Plastic clamps hold cable conduits along a robot arm, each screwed down by two M8 screws 100 mm apart. The clamp's back, 128 by 36 mm, is cored out: only walls 3 mm thick, a middle rib of 1.6 mm and a 14 mm boss round each 9.6 mm screw hole reach the surface. Something between the 13 mm screw heads and that back must spread their force, and keep dirt out of the pockets. The arm moves fast in a dusty weld shop, and 3,200 of these pieces are needed a year.

A bare screw head would press on a ring only 13 mm outside and 9.6 mm inside, about 60 mm² of plastic, which would creep and let the screw go slack. A flat steel plate passes the force on to the walls and the rib as well.

I cut it by laser from 2.5 mm DC01 sheet. It needs no die and no folds, and it can share sheets with other work. Tumbling takes the edge off, and powder coating protects it.

At 132 by 42 mm the plate covers all the pockets and overlaps the clamp by 2 mm at the ends and 3 mm at the sides. The corners are rounded by 4 mm, as hands and cables pass close by.

CAD program (OpenSCAD, mm):

```openscad
// Clamp cover.

$fn = 96;

CLEAR_M8 = 9;
SHEET = 2.5;
CLAMP_W = 128;
CLAMP_SPAN = 100;

width = 42;
length = CLAMP_W + 4;
corner_r = 4;
eps = 0.01;

module outline() {
    offset(r = corner_r)
        square([width - 2 * corner_r, length - 2 * corner_r], center = true);
}

difference() {
    linear_extrude(SHEET)
        outline();

    for (j = [-1, 1])
        translate([0, j * CLAMP_SPAN / 2, -eps])
            cylinder(d = CLEAR_M8, h = SHEET + 2 * eps);
}
```
